This part carries a swivel caster on the side of a steel beam under a warehouse robot. Take the caster's swivel axis and the top of its plate as datum. The plate is 100 mm along the beam by 80 mm across, with M8 screws on 80 by 60 mm that come from below. The beam is an upright plate 15.88 mm thick whose near face is 41 mm from the axis. It reaches from 18 mm below the datum to 29 mm above, and may be cut to suit. The joint is permanent. The caster pushes up with as much as 3 kN, or 3.6 kN while its wheels trail along the beam. They trail 35 mm in any direction, so the load swings and repeats for years. The floor is dry. The yearly need is 2,000.

With the wheels trailing away from the beam, 3 kN acts 76 mm from its face: 228 Nm, which tries to open the joint underneath. A laser-cut S355 plate, 12.7 mm thick and 104 mm long at the beam, sees about 82 MPa and is thick enough to tap M8 right through.

A 24 mm tenon passes through the beam and stands 8 mm proud, so it locates the seat and can be welded outside. The shoulders beside it take a fillet on top. Underneath, the caster's plate ends 1 mm from the beam, so no bead may stand out there. I mill bevels of 5 mm at 45° for a groove weld that is dressed flush.

The grooves are 39 mm long on each side. On a 12 mm lever they carry roughly 50 MPa, which makes them the weak point. The first ones need a fatigue test. The holes are tapped after welding, so that heat does not shift them.

The part in build123d (millimetres):

```python
"""Caster seat. Its tenon passes the beam and is MIG-welded all round outside. Its shoulders take a fillet along the top, and in the bevels underneath
a groove weld, which is dressed flush for the caster's plate. The origin is on the caster's swivel axis."""

from collections import namedtuple
from build123d import *

SIDES = (-1, 1)  # the two signs, for what is mirrored in x or y
Holes = namedtuple("Holes", "face at d depth kind blind sink counter", defaults=("drill", False, 0, None))


def corners(a, b, about=(0, 0)):
    return [(about[0] + i * a, about[1] + j * b) for i in SIDES for j in SIDES]


def top(z):
    return Plane.XY.offset(z)


SEAT_T = 12.7
ARM_T = 15.88
PITCH = {3: 0.5, 4: 0.7, 5: 0.8, 6: 1, 8: 1.25, 10: 1.5}
REAR_CASTER = (298, 263)
CASTER_BOLTS = corners(40, 30)
WEB_Y = 304
CASTER_SEAT_L = 104
TENON_W = 24
TENON_PROUD = 8
BEVEL, BEVEL_RUN_OUT, BEVEL_GAP = 5, 6, 1  # the caster seat's weld bevels of 45 degrees, the radius in which they end, and its gap to the tenon
CASTER_SEAT_HOLES = [Holes(top(SEAT_T), CASTER_BOLTS, 8, SEAT_T, "tap")]


def block(x0, x1, y0, y1, z0, z1, r=0, mode=Mode.ADD):
    """A box between those faces, its upright edges rounded by r."""
    with BuildSketch(top(z0)) as plan:
        with Locations(((x0 + x1) / 2, (y0 + y1) / 2)):
            RectangleRounded(x1 - x0, y1 - y0, r) if r else Rectangle(x1 - x0, y1 - y0)
    extrude(plan.sketch, z1 - z0, mode=mode)


def turned(profile, mode=Mode.ADD):
    """A profile of (radius, z) revolved about z."""
    with BuildSketch(Plane.XZ) as half:
        Polygon(*profile, align=None)
    revolve(half.sketch, Axis.Z, mode=mode)


def pilot_hole(holes):
    """Diameter and depth of the drill that goes before a tap or reamer."""
    if holes.kind == "tap":
        return round(holes.d - PITCH[holes.d] + 0.01, 1), holes.depth + holes.blind * 2.5 * PITCH[holes.d]
    if holes.kind == "ream":
        return round(holes.d - (0.2 if holes.d < 13 else 0.5), 1), holes.depth
    return holes.d, holes.depth


def hole_form(holes):
    """The room that one hole of a pattern takes."""
    r, (pilot_d, pilot_depth) = holes.d / 2, pilot_hole(holes)
    mouth = [(holes.sink / 2, 0), (r, r - holes.sink / 2)] if holes.sink else [(r, 0)]
    if holes.counter:
        mouth = [(holes.counter[0] / 2, 0), (holes.counter[0] / 2, -holes.counter[1]), (r, -holes.counter[1])]
    tip = [(pilot_d / 2, -holes.depth), (pilot_d / 2, -pilot_depth)] if pilot_depth > holes.depth else []
    with BuildPart() as form:
        turned([(0, 0), *mouth, (r, -holes.depth), *tip, (0, -pilot_depth)])
    return form.part


def drill(patterns):
    forms = [(holes, hole_form(holes)) for holes in patterns]
    add([holes.face.location * Pos(*p) * form for holes, form in forms for p in holes.at], mode=Mode.SUBTRACT)


web = WEB_Y - REAR_CASTER[1]
with BuildPart() as part:
    block(-CASTER_SEAT_L / 2, CASTER_SEAT_L / 2, -web - 2, web, 0, SEAT_T, 3)
    block(-TENON_W / 2, TENON_W / 2, 0, web + ARM_T + TENON_PROUD, 0, SEAT_T, 2)
    with BuildSketch():
        with Locations(*((s * CASTER_SEAT_L / 2, web - BEVEL + BEVEL_RUN_OUT) for s in SIDES)):
            SlotOverall(CASTER_SEAT_L - TENON_W - 2 * BEVEL_GAP, 2 * BEVEL_RUN_OUT)
    extrude(amount=BEVEL, taper=45, mode=Mode.SUBTRACT)
    drill(CASTER_SEAT_HOLES)

result = part.part
```
